At the tail of a screwdriver, one piece closes the body tube and carries a lamp board and a plastic cap. Heights are from the tool axis.

- Tube end: half round of 13 mm radius above the axis, narrower keel below, with flanks of 36 mm radius that run on from the half round, corners of 8 mm radius and a flat 6.6 mm wide, 17.6 below; bored 24.3 mm.
- Two M2.5 tie rods, 8.1 to each side, 10 below, pull this piece against the tube through slotted nuts, 5.5 mm across, 2.2 high.
- Cap: same outline as the tube, 1.6 mm wall; two M2 screws 3.5 to each side, 12.5 below.
- Lamp board: 19 mm round, flat on the rear face; two M2 screws 4 to each side, 0.5 below. Its socket and plug, 5 x 2.9 mm and 6.3 deep, point forward at 6.6 below.
- The motor unit, 17 mm across, ends 2.2 mm inside the tube and must not be touched. Its last 8 mm are cut flat 4.6 below the axis.
- Load: the rods' clamping only.
- 600 a year, visible, handled.

Two sets of threads and two nut seats in one thin plate call for metal. The piece is milled from aluminium 6061 plate in two set-ups.

Between its half rings the piece is 3.8 mm thick, and 6.5 mm over them, so it starts as 8 mm plate. The 3.8 mm give the four M2 holes nearly two diameters of thread. The nuts sit in 5.7 mm counterbores, 2.5 mm deep, so they lie 0.3 mm under the rear face with 1.3 mm of metal below them.

A half ring on each side centres the neighbours: 24.26 mm in the tube's bore, 22.5 mm inside the cap's wall. Both stop 4 mm below the axis and leave the keel free for rods, screws and wires. The front ring is 1.5 mm high and 21 mm inside, well clear of the motor unit.

A 9 mm window passes the lamp board's socket and plug. They reach 2.5 mm ahead of the front face, 0.3 mm past the motor unit's end, and lie 0.55 mm under its flat. The outline stands 0.3 mm proud of tube and cap, so small size differences between those two do not show as a step. Its front edge is chamfered 0.3 mm. A sharp rear edge would stand 0.3 mm proud of the cap, where hands meet it, so that edge is chamfered 0.2 mm. This leaves the cap's rim its full seat, with 0.1 mm to spare.

The model, in FreeCAD:

```python
"""Band."""

import math

import FreeCAD as App
import Part
from FreeCAD import Vector

BODY_D = 26
BODY_R = BODY_D / 2
Z_BAND = 173
Z_CAP = 176.8
M2 = (2, 0.4)
PILOT_D = 24.3
PILOT_SPIGOT = PILOT_D - 0.04
FLANK_R, FLANK_ANGLE, KEEL_R = 36, 20, 8  # the egg section below the axis
TIES = [(-8.1, -10), (8.1, -10)]
TIE_CLEAR = 2.7
TIE_SEAT = 1.3
TIE_NUT_BORE = 5.7
BAND_L, BAND_PROUD, BAND_CHAMFER = Z_CAP - Z_BAND, 0.3, 0.3
BAND_REAR_CHAMFER = 0.2  # less than the band stands proud, so that the cap's rim keeps its full seat
PILOT_Y = -4
LAMP_SOCKET_Y, LAMP_WINDOW_D = -6.6, 9  # the lamp board's socket and its plug reach through the band
CAP_WALL = 1.6
CAP_SCREWS = [(-3.5, -12.5), (3.5, -12.5)]
TUBE_PILOT, CAP_PILOT = (21, PILOT_SPIGOT, 1.5), (19.6, BODY_D - 2 * CAP_WALL - 0.3, 1.2)  # the band's two half rings (bore, outside, height)
LAMP_SCREWS = [(-4, -0.5), (4, -0.5)]


def polar(radius, angle):
    return Vector(radius * math.cos(math.radians(angle)), radius * math.sin(math.radians(angle)), 0)


def egg(offset=0):
    """The rear tube's section: a half round over two flanks and a flat keel."""
    top, flank, keel = BODY_R + offset, FLANK_R + offset, KEEL_R + offset
    on_flank = lambda r, angle: Vector(BODY_R - FLANK_R, 0, 0) + polar(r, -angle)
    flip = lambda p: Vector(-p.x, p.y, p.z)
    keel_centre = on_flank(FLANK_R - KEEL_R, FLANK_ANGLE)
    corner = keel_centre - Vector(0, keel, 0)
    side = Vector(top, 0, 0)
    flank_mid = on_flank(flank, FLANK_ANGLE / 2)
    flank_end = on_flank(flank, FLANK_ANGLE)
    keel_mid = keel_centre + polar(keel, -(FLANK_ANGLE + 90) / 2)
    curves = [
        Part.Arc(side, Vector(0, top, 0), flip(side)),
        Part.Arc(flip(side), flip(flank_mid), flip(flank_end)),
        Part.Arc(flip(flank_end), flip(keel_mid), flip(corner)),
        Part.LineSegment(flip(corner), corner),
        Part.Arc(corner, keel_mid, flank_end),
        Part.Arc(flank_end, flank_mid, side),
    ]
    return Part.Face(Part.Wire([c.toShape() for c in curves]))


def band_pilot(bore, outside, z):
    ro, ri = outside / 2, bore / 2
    xo, xi = math.sqrt(ro**2 - PILOT_Y**2), math.sqrt(ri**2 - PILOT_Y**2)
    curves = [
        Part.Arc(Vector(xo, PILOT_Y, z), Vector(0, ro, z), Vector(-xo, PILOT_Y, z)),
        Part.LineSegment(Vector(-xo, PILOT_Y, z), Vector(-xi, PILOT_Y, z)),
        Part.Arc(Vector(-xi, PILOT_Y, z), Vector(0, ri, z), Vector(xi, PILOT_Y, z)),
        Part.LineSegment(Vector(xi, PILOT_Y, z), Vector(xo, PILOT_Y, z)),
    ]
    return Part.Face(Part.Wire([c.toShape() for c in curves]))


def hole(diameter, x, y):
    return Part.makeCylinder(diameter / 2, BAND_L + 2, Vector(x, y, -1))


band = egg(BAND_PROUD).extrude(Vector(0, 0, BAND_L))
band = band.makeChamfer(BAND_CHAMFER, [e for e in band.Edges if abs(e.CenterOfMass.z) < 1e-4])
band = band.makeChamfer(BAND_REAR_CHAMFER, [e for e in band.Edges if abs(e.CenterOfMass.z - BAND_L) < 1e-4])

tube_pilot = band_pilot(*TUBE_PILOT[:2], -TUBE_PILOT[2]).extrude(Vector(0, 0, TUBE_PILOT[2]))
cap_pilot = band_pilot(*CAP_PILOT[:2], BAND_L).extrude(Vector(0, 0, CAP_PILOT[2]))
band = band.fuse(tube_pilot).fuse(cap_pilot).removeSplitter()

for x, y in TIES:
    band = band.cut(hole(TIE_CLEAR, x, y))
    band = band.cut(Part.makeCylinder(TIE_NUT_BORE / 2, BAND_L, Vector(x, y, TIE_SEAT)))
for x, y in CAP_SCREWS + LAMP_SCREWS:
    band = band.cut(hole(M2[0], x, y))
band = band.cut(hole(LAMP_WINDOW_D, 0, LAMP_SOCKET_Y))

result = band
Part.show(result)
```
